- Covers the sewn belt beside the buckle of an exoskeleton's thigh cuff, so that clothing and fingers don't catch on it.
- The belt is 38 mm wide and lies doubled here, 3.1 mm high in all, on a padded flap. The flap's edge tapes leave 64 mm free between them.
- Datum: where the strap's flat beside the buckle ends. From there the belt bends at 40 mm radius for about 35 mm, toward the holder on the leg.
- The belt's fold from the buckle ends 7 mm into this bend. A second fold, from the holder, covers the bend's last 23 mm.
- The buckle must stay free to open.
- Rubbing and washing; 200 a year.

The free end of the fold that comes back from the holder can catch, so the panel covers it. It starts 8 mm into the bend, 1 mm past the end of the buckle's own fold, which so lies close against the panel's edge, and ends 1 mm beyond the bend. That is 28 mm along the belt; the panel lies further out on the bend, and is itself about 30 mm long. The buckle and the webbing beside it stay free.

It is 64 mm wide, which fills the space between the edge tapes. It is sewn to the 38 mm belt and reaches 13 mm past it on each side. Left flat, these margins would stand loose 3.1 mm above the flap, where they could catch fingers and clothing themselves. So they step down close beside the belt and lie on the flap, sewn to it along all their free edges. The two steps take 3.1 mm of cloth each, so the panel is cut 70 mm wide to cover the 64 mm. On the flap's tighter bend the margins are 2 mm too long, which is eased into the seam.

Plain fabric 1 mm thick is enough, since the panel carries no load. It is cut flat from polyester cloth with a hot knife, which seals its edges, and its middle is set over a form to the radius on top of the doubled belt, about 42 mm. Cut to the belt's own 40 mm, it would pull tight over the fold.

The part in OpenSCAD (millimetres):

```openscad
/* Flap panel. The origin is the whole cuff's: the end of the strap's flat beside the buckle lies at x -58.1, y -64.1, in the middle of the belt's lower layer. z runs across the belt, from its middle. */

$fn = 360;
eps = 0.01;

LEG_WEB = 38;
WEB_T = 1.5;
HOLDER_X = -18;
HOLDER_T = 3.04;
LOWER_HOLDER = [70, 88];
BINDING_W = 8;
BINDING_T = 1;
FLAP_H = 80;
PANEL_GAP = 9;
CUFF_R = 40;  // the cuff's curve beside its buckle
BUCKLE_FLAT = 30;  // the cuff's flat under the socket
LOWER_BUCKLE = [[-88, -62], 4];
LAP = WEB_T + 0.1;
RUN_OUT = 1;  // straight at each end of the panel's curve

WEB = [-WEB_T / 2, WEB_T / 2];
LOWER_X = HOLDER_X - HOLDER_T - WEB_T / 2;
LOWER_PANEL = [LAP + WEB[1], LAP + WEB[1] + BINDING_T];
width = FLAP_H - 2 * BINDING_W;

function polar(r, a) = r * [cos(a), sin(a)];

// The cuff's first curve, from near its buckle on toward the holder
turn = LOWER_BUCKLE[1];
centre = LOWER_BUCKLE[0] + polar(BUCKLE_FLAT, -turn) + polar(CUFF_R, 90 - turn);
aim = [LOWER_X, -(LOWER_HOLDER[1] / 2 + 3)] - centre;
first = -90 - turn + PANEL_GAP / CUFF_R * 180 / PI;
last = atan2(aim[1], aim[0]) - acos(CUFF_R / norm(aim));  // where the straight to the holder leaves the curve

// One side of a strip: the curve with a straight at both ends
function side(offset, run) =
    let (r = CUFF_R + offset, n = ceil($fn * (last - first) / 360))
    [
        polar(r, first) - polar(run, first + 90),
        for (k = [0:n]) polar(r, first + (last - first) * k / n),
        polar(r, last) + polar(run, last + 90)
    ];

function reversed(points) = [for (k = [len(points) - 1:-1:0]) points[k]];

module strip(offsets, height, run = RUN_OUT) {
    translate(centre)
        linear_extrude(height = height, center = true)
            polygon(concat(side(offsets[1], run), reversed(side(offsets[0], run))));
}

difference() {
    union() {
        strip([WEB[0], WEB[0] + BINDING_T], width);  // the margins lie on the flap, and are sewn to it
        strip([WEB[0], LOWER_PANEL[1]], LEG_WEB + 2 * BINDING_T);  // the steps beside the belt
    }
    strip([-WEB_T, LOWER_PANEL[0]], LEG_WEB, RUN_OUT + eps);  // room for the doubled belt
}
```
